Between the motor and the brush roller of a robot vacuum, one gear bridges the gap to the roller's own gear.

- Datum: this gear's axis; heights from the case's motor face (mm).
- It turns on a fixed steel pin, 2 mm across. The case leaves room from 2.0 to 11.7.
- Driver: acetal pinion, module 0.6, 12 teeth, shift +0.3, 15.0 away, teeth from 6.7 to 11.5. Below them its larger wheel, radius 12.35, spans 2.3 to 6.7.
- Driven: acetal gear, module 0.6, 26 teeth, shift +0.3, 19.2 away, from 7.3 to 11.5.
- Pressure angle 20°.
- The driven gear runs at 1,250 rpm, with 0.055 N·m in normal use and 0.17 N·m when the roller jams.
- Hair dust gets in; nobody will grease it again.
- Volume: 100,000 a year.

The two centre distances fix the teeth: 15.0 and 19.2 at module 0.6 give 38. Both neighbours are shifted by +0.3, so this gear takes -0.3 and runs at standard centres with each.

Both neighbours are acetal, so I choose PA6: unlike plastics wear less on each other when dry. A jam puts 0.17 / 0.0078 = 22 N on a tooth. With 4.2 mm of face that is about 25 MPa.

The toothed disc sits at 7.3 to 11.5. A slim boss reaches down to 2.3 and keeps the gear from sinking on to the driver's larger wheel. That wheel comes within 2.65 mm of this axis, so the boss is only 4.6 mm across at its tip and clears it by 0.3 mm. The bore is 2.1 mm. A recess leaves a 2 mm web and a rim of similar thickness, which helps the moulding to shrink evenly and stay round. The gate is hidden in that recess.

The part in CadQuery (millimetres):

```python
"""Idler gear."""

import math
import cadquery as cq

DRAFT = 0.6
LEVEL_A = (2.3, 6.9)
LEVEL_B = (7.3, 11.5)
SHIFT = 0.3
WEB = 2
STAGES = ((0.5, 48), (0.6, 48), (0.7, 44))  # module and teeth of the gears that drive the robot's wheels; this gear takes only the second module, 0.6
IDLER = 38
GEAR_PIN = 2


def polar(r, angle):
    return r * math.cos(math.radians(angle)), r * math.sin(math.radians(angle))


def gear(module, teeth, shift, z0, z1):
    """Involute teeth of 20 degrees with a backlash of 0.16 module a pair; a tooth points along x."""
    pressure, pitch = math.radians(20), module * teeth / 2
    base, tip, root = pitch * math.cos(pressure), pitch + module * (1 + shift), pitch - module * (1.25 - shift)
    involute = lambda a: math.tan(a) - a
    half = lambda r: math.degrees((math.pi / 2 + 2 * shift * math.tan(pressure) - 0.08) / teeth + involute(pressure) - involute(math.acos(min(base / r, 1))))
    middle = pitch + module * shift
    outline = cq.Workplane("XY", origin=(0, 0, z0)).moveTo(*polar(root, -half(root)))
    for a in (360 * k / teeth for k in range(teeth)):
        outline = (
            outline.threePointArc(polar(middle, a - half(middle)), polar(tip, a - half(tip)))
            .lineTo(*polar(tip, a + half(tip)))
            .threePointArc(polar(middle, a + half(middle)), polar(root, a + half(root)))
            .lineTo(*polar(root, a + 360 / teeth - half(root)))
        )
    return outline.close().extrude(z1 - z0)


def rod(d, z0, z1, draft):
    """A round post, d across at z1 and thicker toward z0 by the draft."""
    foot = d / 2 + abs(z1 - z0) * math.tan(math.radians(draft))
    return (
        cq.Workplane("XZ")
        .polyline([(0, z0), (foot, z0), (d / 2, z1), (0, z1)])
        .close()
        .revolve(360, (0, 0), (0, 1))
    )


def web(module, teeth, hub, z0, z1):
    """The ring that thins a gear between hub and rim."""
    rim = module * teeth - 3.1 * module - 3.2
    slope = abs(z1 - z0) * math.tan(math.radians(3))
    return (
        cq.Workplane("XZ")
        .polyline([(hub / 2, z0), (rim / 2, z0), (rim / 2 - slope, z1), (hub / 2 + slope, z1)])
        .close()
        .revolve(360, (0, 0), (0, 1))
    )


module = STAGES[1][0]
result = (
    gear(module, IDLER, -SHIFT, *LEVEL_B)
    .cut(web(module, IDLER, 5.4, LEVEL_B[1], LEVEL_B[0] + WEB))
    .union(rod(4.6, LEVEL_B[0], LEVEL_A[0], DRAFT))
    .cut(cq.Workplane("XY").circle((GEAR_PIN + 0.1) / 2).extrude(12))
)
```
